- Axle of a small turntable in a portable record player: it carries the platter and centres the record.
- Heights are from the top of the thrust washer on which the platter turns.
- Platter: bore 7.10 mm, from 0 to 10.4 mm. It must turn with this part.
- Mat: top at 11.9 mm. Records have 7.24 mm holes; an adaptor 5 mm high, bore 7.3 mm, also sits on the mat.
- Thrust washer: 6.4 mm bore, 1.6 mm thick.
- Bearing: plain brass bush, greased, bore 6.0 mm, from −1.6 to −15.6 mm.
- Cover above when shut: 19.4 mm.
- Load: 0.6 N sideways from the drive at the platter's rim, up to 78 rpm.
- The set is carried on edge, so the platter must not slide out of the bush.
- 50,000 a year, dry surroundings.

Two diameters settle this part: one for the record and platter, one for the bush. I turn it from free-cutting steel bar and nickel plate it. The journal and the platter seat are cut in one chucking, so that they share an axis.

The upper part is 7.15 mm across. That leaves 0.09 mm in a record's hole and is 0.05 mm tight in the platter, which is pressed on. It rises to 17.9 mm, 6 mm above the mat and 1 mm above the adaptor, and stays 1.5 mm below the cover. A 2 mm nose radius leads the record on.

The journal is 5.95 mm. In 14 mm of bush its 0.05 mm of play lets the edge of a 30 cm record rise or fall by 0.05 / 14 × 150 = 0.5 mm, which an arm follows easily.

Just below the bush a groove, 5 mm across and 0.75 mm wide, takes a standard retaining clip. It keeps the platter in place when the set is carried.

The part in CadQuery (millimetres):

```python
"""Spindle. z = 0 lies 5.4 mm above the top of the thrust washer, from which the brief's heights are taken."""

import cadquery as cq

PLATTER_HUB_Z = -5.4
SPINDLE_D, SPINDLE_TOP, SPINDLE_NOSE, SPINDLE_END, JOURNAL_D = 7.15, 12.5, 2, -23.5, 5.95  # for the 7.24 hole of IEC 60098 records
BUSH_END = -21

SPINDLE_GROOVE = (5, BUSH_END - 0.95, BUSH_END - 0.2)  # for a DIN 6799 clip: diameter, from, to

top, journal, (groove, low, high) = SPINDLE_D / 2, JOURNAL_D / 2, SPINDLE_GROOVE
spindle = (
    cq.Workplane("XZ")
    .polyline([(0, SPINDLE_END), (journal - 0.3, SPINDLE_END), (journal, SPINDLE_END + 0.3), (journal, low), (groove / 2, low), (groove / 2, high), (journal, high),
               (journal, PLATTER_HUB_Z), (top, PLATTER_HUB_Z), (top, SPINDLE_TOP), (0, SPINDLE_TOP)])
    .close()
    .revolve(360, (0, 0, 0), (0, 1, 0))
    .faces(">Z")
    .edges()
    .fillet(SPINDLE_NOSE)
)

result = spindle
```
